Between the cylinder block of a 96-channel pipetting pump and its frame lies one part that keeps the piston seals in, guides the 3 mm pistons (12 x 8, 9 mm pitch) and hangs the block from two side walls. From the grid's centre, the block below measures 112 x 76 mm, with M2.5 threads at x 0 and ±45, y ±27 and at x ±27, y 0, and 3 mm dowels at x ±45, y 0; above stand the walls, 10 mm thick, at x ±79 with M5 threads at y -24 and 14 and a dowel at y -5, and four guide posts with M4 threads at x ±62, y ±25. Springs and caps of 6 mm work through it at x ±36, y ±18, and the piston retainer lands flat on top; tip loading pushes the block up with 1,300 N at worst, the room is 187 mm wide from y -37 to 40, and 150 are built a year.

Each piston needs a guide close to its seal, or it would press the ring to one side. The holes are reamed to 3.15 mm, which also leaves the ring a gap of only 0.075 mm to creep into. In a 12 mm plate the guide is 11 mm long, nearly four piston diameters, below a lead-in of 5.05 mm for assembly.

The same 12 mm carries the load. Outside the block the plate is alone, and each side takes 650 N at 79 - 56 = 23 mm, or 15 N m. Across the outer row of eight guides 50 x 12 mm of metal is left, and there that makes 12 MPa.

The retainer lands on top, so the block's screw heads are sunk 2.7 mm. The screws for walls and posts come from below, outside the block.

The plate is 172 mm wide, so it reaches 2 mm past the walls. Springs and caps have 6.5 mm holes.

It is milled from aluminium and anodised. All holes come from one zero, because guides and dowels must agree for 96 pistons to run freely. The posts' M4 screws have 0.25 mm of play all round in their 4.5 mm holes, so they are tightened only after a full stroke has set the posts.

The model, in build123d:

```python
"""Seal plate."""

from build123d import *

UP = (0, 0, 1)


def grid(xs, ys):
    return [(x, y) for y in ys for x in xs]


def row(count, pitch, middle=0):
    return [middle + (k - (count - 1) / 2) * pitch for k in range(count)]


CLEAR = {2.5: 2.9, 3: 3.4, 4: 4.5, 5: 5.5}
COUNTERBORE = {2.5: (4.8, 2.7), 3: (6, 3.5), 5: (9.5, 5.5)}
TAPPED = {2.5: 8, 3: 10, 4: 12, 5: 17}  # depth of blind holes
PRESS = 0.02
DOWEL_D = 3
PITCH = 9
CHANNELS = grid(row(12, PITCH), row(8, PITCH))
BACK_Y = 40
PUMP_FRONT = -36
PUMP_W = 172
GLAND_MOUTH = 5.05
SEAL_T = 12
PISTON_GUIDE = 3.15
CAP_D = 6
CLAMPS = grid(row(3, 5 * PITCH), row(2, 6 * PITCH)) + grid(row(2, 6 * PITCH), [0])  # between the channels
RODS = grid(row(2, 8 * PITCH), row(2, 4 * PITCH))
DOWELS = grid(row(2, 10 * PITCH), [0])
SHAFTS = grid(row(2, 124), row(2, 50))
CHEEK_XS = row(2, 158)
CHEEK_YS = (-24, 14)
CHEEK_DOWEL_Y = sum(CHEEK_YS) / 2


def rect(xs, ys, r=0, mode=Mode.ADD):
    """A rectangle between two x and two y."""
    with Locations((sum(xs) / 2, sum(ys) / 2)):
        size = xs[1] - xs[0], ys[1] - ys[0]
        return RectangleRounded(*size, r, mode=mode) if r else Rectangle(*size, mode=mode)


def slab(xs, ys, zs, r=0, mode=Mode.ADD):
    """That rectangle, extruded between two heights."""
    with BuildSketch(Plane.XY.offset(zs[0])) as outline:
        rect(xs, ys, r)
    extrude(outline.sketch, zs[1] - zs[0], dir=UP, mode=mode)


def about(size, middle=0):
    return row(2, size, middle)


def facing(point, out):
    return Plane(point, z_dir=out).location


def drill(points, z, d, depth=None, out=UP):
    """Holes from a face that looks toward out; without a depth they are blind threads."""
    with Locations(*[facing((x, y, z), out) for x, y in points]):
        Cylinder(d / 2, depth or TAPPED[d], align=(Align.CENTER, Align.CENTER, Align.MAX), mode=Mode.SUBTRACT)


def counterbore(points, z, m, depth, out=UP):
    drill(points, z, CLEAR[m], depth, out)
    drill(points, z, *COUNTERBORE[m], out)


def eased(points, z, d, depth, mouth):
    """Holes from above with a lead-in."""
    with Locations(*[(x, y, z) for x, y in points]):
        CounterSinkHole(d / 2, mouth / 2, depth, counter_sink_angle=90)


def pump_plate(t):
    slab(about(PUMP_W), (PUMP_FRONT, BACK_Y - 0.5), (0, t), 3)
    drill(grid(CHEEK_XS, CHEEK_YS), t, CLEAR[5], t)
    drill(SHAFTS, t, CLEAR[4], t)


with BuildPart() as plate:
    pump_plate(SEAL_T)
    eased(CHANNELS, SEAL_T, PISTON_GUIDE, SEAL_T, GLAND_MOUTH)
    drill(RODS, SEAL_T, CAP_D + 0.5, SEAL_T)
    drill(DOWELS + grid(CHEEK_XS, [CHEEK_DOWEL_Y]), SEAL_T, DOWEL_D + PRESS, SEAL_T)
    counterbore(CLAMPS, SEAL_T, 2.5, SEAL_T)

result = plate.part
```
